This is the left outer upright of a trolley's welded mast. It braces the mast, carries a hand grip, and should hide the lift motor's 6 mm lead.

Heights are from the top of the mast's lower bar. The upper bar's underside is at 505 mm; both bars are 40 mm deep from front to rear. A side plate lies against the rail's outer face and is held to it by an M8 bolt at 30 mm. The grip stands on the outer face, with M6 threads at 383 and 477 mm. The lead arrives from behind at 455 mm and leaves to the rear at 80 mm.

When two people lift the trolley, one grip takes 250 N, in any direction. Dry indoor use; five a year.

A box tube is brace and cable duct in one, so I saw 505 mm of 40 x 25 x 2 in 6061-T6, which welds to the bars. The 40 mm side runs front to rear, to match them.

The lead passes through two 12 mm holes in the rear wall, at 80 and 455 mm, sized for rubber grommets.

Nothing may squeeze the hollow section. At 30 mm the outer wall has a 9 mm hole and the inner wall a 12.5 mm one, so that a 12 mm sleeve slips in round the M8 bolt. The grip's M6 screws clamp only the outer wall, and reach it through 12 mm holes opposite.

Taken as a cantilever from the M8 bolt, the rail is weakest at that bolt's own holes: a sideways pull of 250 N x 400 mm gives about 70 MPa. Even beside a weld, 6061 keeps 115.

The model, in FreeCAD:

```python
"""Left rail. x runs up the mast and is 265 at the top of the lower bar; -y is the rear."""

import FreeCAD as App
import Part
from FreeCAD import Vector

SIDES = (-1, 1)  # below and above the grip's middle
MAST_TUBE = (40, 25, 2)
TUBE_R = 1
CLEAR = {3: 3.4, 4: 4.5, 5: 5.5, 6: 6.6, 8: 9, 10: 11}
ACCESS = 12
BOLT_SLEEVE = (12, 1.5)
LOW_S = 240
TOP_S = 770
RAIL_S = LOW_S + MAST_TUBE[1]
STAY_BOLT_S = 295
GRIP_S = 695
GRIP_PITCH = 94
DUCT_S = (345, 720)
DUCT_D = 12


def holes(body, places, direction, d, depth):
    """Holes that go into the piece from a face."""
    return body.cut([Part.makeCylinder(d / 2, depth, place, direction) for place in places])


def tube(section, x0, x1):
    """A length of box tube along X."""
    w, h, wall = section
    outer = Part.makeBox(x1 - x0, w, h, Vector(x0, -w / 2, -h / 2))
    corners = [e for e in outer.Edges if abs(e.Curve.Direction.x) > 0.9]
    outer = outer.makeFillet(TUBE_R, corners)
    inner = Part.makeBox(x1 - x0, w - 2 * wall, h - 2 * wall, Vector(x0, wall - w / 2, wall - h / 2))
    return outer.cut(inner)


def top_holes(body, section, places, d):
    points = [Vector(x, y, section[1] / 2) for x, y in places]
    return holes(body, points, Vector(0, 0, -1), d, section[2] + 1)


def bottom_holes(body, section, places, d):
    points = [Vector(x, y, -section[1] / 2) for x, y in places]
    return holes(body, points, Vector(0, 0, 1), d, section[2] + 1)


def outer_rail():  # x runs up the rail, z points outward
    grips = [(GRIP_S + k * GRIP_PITCH / 2, 0) for k in SIDES]
    rail = tube(MAST_TUBE, RAIL_S, TOP_S)
    rail = top_holes(rail, MAST_TUBE, [(STAY_BOLT_S, 0)], CLEAR[8])
    rail = top_holes(rail, MAST_TUBE, grips, CLEAR[6])
    rail = bottom_holes(rail, MAST_TUBE, grips, ACCESS)
    return bottom_holes(rail, MAST_TUBE, [(STAY_BOLT_S, 0)], BOLT_SLEEVE[0] + 0.5)


ducts = [Vector(s, -MAST_TUBE[0] / 2, 0) for s in DUCT_S]
result = holes(outer_rail(), ducts, Vector(0, 1, 0), DUCT_D, MAST_TUBE[2] + 1)  # the rail is a cable duct
Part.show(result)
```
